- Steadies a trunk belt against the pack behind the wearer's pelvis, on the right side.
- Datum: midpoint between the hip joints. Distances are to the rear, to the right and up.
- It starts on the pack's front cloth, 199 mm to the rear and 96 mm to the right, between 62 and 80 mm up.
- It ends on the belt's side, 141 mm to the right, near the hip joint's line. The belt spans 116 to 250 mm up.
- On the way it crosses a metal hip wing, 131 to 147 mm to the rear, whose top edge is 86 mm up. That edge rises up to 18 mm there when the leg is set outward.
- Closed by hand; 5 a year.

What lies under this strap moves: the wing's edge can come up 18 mm. I therefore cut it from 2 mm elastic webbing, which gives way and stays snug without being reset.

At the pack it is only 18 mm high. It runs outward, turns forward round a 10 mm radius and climbs, so that its lower edge is 86 mm up where it reaches the wing and passes over the metal with the leg straight. Past the wing it widens, to 38 mm and then to 42 mm at the belt, where area counts for the hook-and-loop hold.

The front end lies between 110 and 152 mm up, all but 6 mm of it on the belt. The tapered outline is why it's cut to shape and not just to length.

The model, in build123d:

```python
"""Right pelvic strap. From the pack's front over the hip wing to the side of the belt."""

import math
from build123d import *

BRACKET_Y = 212  # outer face of each hip bracket from the middle
WEB_T = 2
WING_X = -139
WING_T = 16
CROSS_T = 8
FRICTION_T = 1
X_REAR_PLATE = WING_X - WING_T / 2 - FRICTION_T - CROSS_T
BACK_T = 10
POST_L = 35
BELT_HALF = 141
BELT_Z = 116
BELT_W = 134
PELVIC_FROM, PELVIC_R, PELVIC_END = 96, 10, -2
PELVIC_EDGES = [(-200, 62, 80), (-150, 86, 102), (-100, 94, 132), (-58, 110, 152)]  # x, lower and upper edge
CLOTH_T = 2
X_PACK = X_REAR_PLATE - BACK_T - POST_L + CLOTH_T  # front face of the pack's front cloth
UP = (0, 0, 1)


def polar(r, angle):
    return r * math.cos(math.radians(angle)), r * math.sin(math.radians(angle))


def rounded(corners):
    """A polygon of (x, y, corner radius)."""
    turn = sum(a[0] * b[1] - a[1] * b[0] for a, b in zip(corners, corners[1:] + corners[:1]))
    with BuildSketch() as s:
        Polygon(*[c[:2] for c in (corners if turn > 0 else corners[::-1])], align=None)
        for x, y, r in corners:
            if r:
                fillet(s.vertices().sort_by_distance((x, y, 0))[0], r)
    return s.sketch


def band(path, thickness):
    """The edge view of a bent strip. path: start, heading, then lengths and (inside radius, degrees) bends; the strip lies to the right."""
    at, heading, steps = Vector(path[0]), path[1], path[2]
    right = lambda h: Vector(polar(1, h - 90))
    left_side, right_side, first = [], [], (at, at + right(heading) * thickness)
    for step in steps:
        if isinstance(step, tuple):
            r = step[0] if step[1] > 0 else -step[0] - thickness
            centre, headings = at - right(heading) * r, [heading + step[1] * k / 2 for k in range(3)]
            for side, radius in ((left_side, r), (right_side, r + thickness)):
                side.append(Edge.make_three_point_arc(*(centre + right(h) * radius for h in headings)))
            heading = headings[-1]
            at = centre + right(heading) * r
        else:
            end = at + Vector(polar(step, heading))
            left_side.append(Edge.make_line(at, end))
            right_side.append(Edge.make_line(at + right(heading) * thickness, end + right(heading) * thickness))
            at = end
    return Face(Wire([*left_side, Edge.make_line(at, at + right(heading) * thickness), *right_side, Edge.make_line(*first)]))


PELVIC_STRAP = ((X_PACK + WEB_T, -PELVIC_FROM), -90, [BELT_HALF - PELVIC_FROM - PELVIC_R, (PELVIC_R, 90), PELVIC_END - X_PACK - WEB_T - PELVIC_R])
PELVIC_BEND_END = X_PACK + WEB_T + PELVIC_R
PELVIC_SIDE = [(X_PACK, *PELVIC_EDGES[0][1:]), (PELVIC_BEND_END, *PELVIC_EDGES[0][1:]), *PELVIC_EDGES[1:], (PELVIC_END, *PELVIC_EDGES[-1][1:])]

with BuildPart() as p:
    extrude(band(PELVIC_STRAP, WEB_T), BELT_Z + BELT_W, dir=UP)
    side = rounded([(x, low, 0) for x, low, _ in PELVIC_SIDE] + [(x, high, 0) for x, _, high in PELVIC_SIDE[::-1]])
    extrude(Plane.XZ * side, BRACKET_Y, dir=(0, -1, 0), mode=Mode.INTERSECT)

result = p.part
```
